In a cryopump, a cross that carries the inlet louvers is screwed to small lugs inside the mouth of a cold copper shield, and each lug holds one arm and takes its heat to the shield. The shield is 1.2 mm thick and 277.6 mm across inside; the lug's contact face lies 3.6 mm in from its mouth, and an M4 x 12 screw stands 132 mm from its axis, passing a 0.5 mm washer, the 3 mm arm and 0.2 mm of indium foil before it reaches the lug. The four lugs share up to 15 W at 60 to 120 K in high vacuum, where trapped gas would leak out for days, and 1,600 are needed a year.

The shield's 1.2 mm wall is too thin to hold an M4 thread, so a block has to be added that takes the screw and conducts well. It is cut from 10 mm OFHC copper plate, drilled and tapped, nickel plated and soldered to the wall.

The back is cut to the shield's 138.8 mm radius, so the solder gap is even over the whole 20 x 10 mm face. With 3.8 W a lug, the drop from screw axis to wall is about 3.8 W × 6.8 mm / (200 mm² × 0.4 W/mm K) = 0.3 K.

Copper is soft, so the thread needs length. Of the 12 mm screw, 12 − 0.5 − 3 − 0.2 = 8.3 mm lies in the lug, about two diameters. The hole goes right through the 10 mm, so no gas is shut in beyond the screw's tip.

The part in build123d (millimetres):

```python
"""Shield lug. Origin on the screw's axis at the contact face; the shield's axis is at x = -132, and z runs away from its mouth."""

from build123d import *

M4 = (4, 0.7)
SHIELD_D = 280
SHIELD_T = 1.2
SHIELD_IN = SHIELD_D / 2 - SHIELD_T
CROSS_PCD = 264
LUG_W = 20
LUG_L = 13
LUG_T = 10
UP = (Align.CENTER, Align.CENTER, Align.MIN)


def barrel(z, *steps, mode=Mode.ADD):
    """Round steps upward from z, each given as (diameter, height where it ends)."""
    for d, end in steps:
        with Locations((0, 0, z)):
            Cylinder(d / 2, end - z, align=UP, mode=mode)
        z = end


def bore(z, *steps):
    barrel(z, *steps, mode=Mode.SUBTRACT)


with BuildPart() as p:
    with BuildSketch():
        Rectangle(LUG_L + 2, LUG_W)
        with Locations((-CROSS_PCD / 2, 0)):
            Circle(SHIELD_IN, mode=Mode.INTERSECT)
    extrude(amount=LUG_T)
    bore(0, (M4[0], LUG_T))

result = p.part
```
